On a marking rover, an upside-down paint can stands in a seat and passes through a collar above it. Something has to join the two and shield the can between them.

Measure up from the floor of the seat's socket. The collar's socket ends at 81 mm. Both sockets are 72.4 mm across and 5 mm deep. The can is 66 mm across and is slid in from above, often with dried paint on it. A mounting plate stands 42 mm from the can's axis on the inner side.

Seat and collar have their own screws to that plate, so only stray knocks load this part. The operator, standing on the outer side, wants to see which colour is loaded. Expect rain, overspray and solvent. 100 a year.

Drawn stock tube of 72 × 2 mm drops into both sockets with 0.4 mm of play, so for the fit only its length has to be cut. Extruded tube won't do, as it can be more than 0.4 mm over size or out of round. Sawn to 81 mm, it is caught between seat and collar and needs no screws, only adhesive in the seat. The bore is 68 mm, which leaves 1 mm round the can for dried paint.

It is 6061-T6, tumbled and left bare, because solvent would attack many clear or painted plastics here.

To show the can's colour, three windows of 22 × 15 mm are milled in the outer side, one above the other at a pitch of 22 mm. Three small ones leave 7 mm bridges between them, which keep the tube stiffer against knocks than one long slot would. The outer two end at least 5 mm short of the sockets. Their 3.5 mm corners suit a small end mill.

The model, in CadQuery:

```python
"""Can tube. z is the height above the ground, and the floor of the seat's socket lies at z = 133; x points to the outer side."""

import cadquery as cq

TUBE_D, TUBE_WALL, TUBE_Z, TUBE_WINDOW, TUBE_WINDOWS_Z = 72, 2, (133, 214), (22, 15), (151, 173, 195)

tube_windows = (
    cq.Workplane("YZ")
    .pushPoints([(0, z) for z in TUBE_WINDOWS_Z])
    .rect(*TUBE_WINDOW)
    .extrude(TUBE_D)
    .edges("|X")
    .fillet(3.5)
)

tube = (
    cq.Workplane("XY", origin=(0, 0, TUBE_Z[0]))
    .circle(TUBE_D / 2)
    .circle(TUBE_D / 2 - TUBE_WALL)
    .extrude(TUBE_Z[1] - TUBE_Z[0])
    .cut(tube_windows)
)

result = tube
```
